Each side of a robot's head carries a raised oval pad, like a headphone. The head is a front and a rear shell that meet on the pad's centre line.

- Pocket, with straight sides and round ends: 122.4 high × 78.4 wide in the front shell, 0.2 mm wider all round in the rear shell.
- Only the front shell has a floor to the pocket: a ledge 5.2 mm wide, 100 mm from the head's middle plane.
- At the pocket's rim the head's skin lies 110 to 114 mm from the middle plane.
- The pad's face must stand at least 10 mm proud of the skin at the rim.
- The rear shell must slide off backward with the pad in place.
- Pupils will touch it; it carries no other load. The head turns slowly, so it should be light.
- White, painted like the head.
- One shape for both sides, 20 a year.

Light and 26 mm deep points to a hollow cup. Its rim rests on the ledge at 100 mm and its face stands at 126 mm, 12 mm or more beyond the skin at the rim.

The outline is 122 × 78 mm, which leaves 0.2 mm a side for glue in the front shell. Glue goes there only, so the rear shell still slides off.

The sides run straight for 16 mm, past the highest skin at 114 mm. The uneven line where the curved head meets the pad therefore falls on a plain wall. Above that a bevel, 10 mm high and 6 mm inward, leads to the face and leaves no sharp edge for hands.

It is printed in PETG with walls of about 2.5 mm, lying on its outer face. The cup then opens upward, and the bevel leans only 31 degrees from vertical, so nothing needs support. Filling and painting follow. The shape is symmetric and fits left and right.

The part in build123d (millimetres):

```python
"""Ear pad. A bevelled oval cup; its rim stands on z = 0."""

from build123d import *

EAR = (122, 78)
EAR_X = (100, 126)
EAR_BEVEL = (10, 6)
CUT = Mode.SUBTRACT

height, (bevel_h, bevel_w) = EAR_X[1] - EAR_X[0], EAR_BEVEL
with BuildPart() as ear:
    for wall, mode in ((0, Mode.ADD), (2.5, CUT)):
        for z, inset in ((0, wall), (height - bevel_h - wall / 4, wall), (height - wall, bevel_w + wall / 2)):
            with BuildSketch(Plane.XY.offset(z)):
                SlotOverall(EAR[0] - 2 * inset, EAR[1] - 2 * inset, rotation=90)
        loft(ruled=True, mode=mode)

result = ear.part
```
